Three servos drive the shoulder and elbow of a small robot arm, and each needs a holder, 180 a year. From the output axis and the horn's face, the servo's case runs from −10 to 30 mm along its length, ±10 mm across and down to −44 mm; its ears' undersides lie at −17.5 mm, with 3.1 mm eyelets at −14 and 34 mm, ±5 mm across. The holder bolts by M3 screws to a flat plate beside the case, 15 mm from the axis, at 0 and 20 mm along and −28 and −37 mm down. At the elbow an M3 pivot screw also enters from below on the output axis, through a bearing in a cheek whose inner face is at −52 mm and whose bearing flange stands 0.9 mm proud. The servo stalls at 2.0 N m, and both ends of the joint must share one axis.

One channel can serve both joints if it has both the side fixing and the lower pivot, so I make a single piece rather than two. It is 2 mm 5052, laser cut and bent twice: two ears under the servo's flanges, a web along its side and a base below it.

The web's outer face is at 15 mm and leaves 3 mm beside the case, room for clinch nuts 1.5 mm high and the screw tips. Four 4.2 mm holes take those nuts, and a fifth in the base, on the output axis, takes the pivot's. The base's outer face at −49 mm leaves 2.1 mm to the bearing's flange for a spacer.

A cut-out between the ears clears the case by 0.5 mm at each end. The ear holes are 3.2 mm on 3.1 mm eyelets, because their play shifts the horn against the pivot. At stall the ears take 2.0 N m / 48 mm = 42 N each, along the sheet, where it is stiff.

The part in FreeCAD (millimetres):

```python
"""Servo cradle."""

import FreeCAD as App
import Part
from FreeCAD import Vector

CLOSE_M3 = 3.2
CLINCH_HOLE = 4.2
SHEET, BEND_R = 2, 2
BEND = SHEET + BEND_R
SERVO_X = (-10, 30)
SERVO_W = 20
SERVO_EAR_Z = (-17.5, -15)
SERVO_HOLES = [(x, y) for x in (-14, 34) for y in (-5, 5)]
CRADLE_X, CRADLE_WEB, CRADLE_BASE, CRADLE_GAP = (-18, 38), 15, -49, 0.5
CRADLE_HOLES = [(x, z) for x in (0, 20) for z in (-28, -37)]
X, Y, Z = Vector(1, 0, 0), Vector(0, 1, 0), Vector(0, 0, 1)


def block(xs, ys, zs):
    size = [max(v) - min(v) for v in (xs, ys, zs)]
    return Part.makeBox(*size, Vector(min(xs), min(ys), min(zs)))


def holes(points, d, depth, along=Z):
    return [Part.makeCylinder(d / 2, depth, Vector(*p), along) for p in points]


def cradle():
    """A channel round the servo: two ears for its flanges, a web along its side, a base under it."""
    ear, tip = SERVO_EAR_Z[0], -SERVO_W / 2
    length = CRADLE_X[1] - CRADLE_X[0]
    outer = [(tip, CRADLE_BASE), (CRADLE_WEB, CRADLE_BASE), (CRADLE_WEB, ear), (tip, ear)]
    inner = [
        (tip, CRADLE_BASE + SHEET),
        (CRADLE_WEB - SHEET, CRADLE_BASE + SHEET),
        (CRADLE_WEB - SHEET, ear - SHEET),
        (tip, ear - SHEET),
    ]
    points = [Vector(CRADLE_X[0], y, z) for y, z in outer + inner[::-1]]
    section = Part.Face(Part.makePolygon(points + points[:1]))
    channel = section.extrude(X * length)
    for bends, radius in ((inner, BEND_R), (outer, BEND)):
        middles = [Vector(sum(CRADLE_X) / 2, y, z) for y, z in bends[1:-1]]
        edges = [e for e in channel.Edges if any(e.CenterOfMass.distanceToPoint(m) < 1e-4 for m in middles)]
        channel = channel.makeFillet(radius, edges)

    channel = channel.cut(block(
        (SERVO_X[0] - CRADLE_GAP, SERVO_X[1] + CRADLE_GAP), (tip, CRADLE_WEB), (ear - BEND - 1, ear)))
    drills = holes([(x, y, ear) for x, y in SERVO_HOLES], CLOSE_M3, SHEET, -Z)
    drills += holes([(0, 0, CRADLE_BASE)], CLINCH_HOLE, SHEET)
    drills += holes([(x, CRADLE_WEB, z) for x, z in CRADLE_HOLES], CLINCH_HOLE, SHEET, -Y)
    return channel.cut(drills).removeSplitter()


result = cradle()
Part.show(result)
```
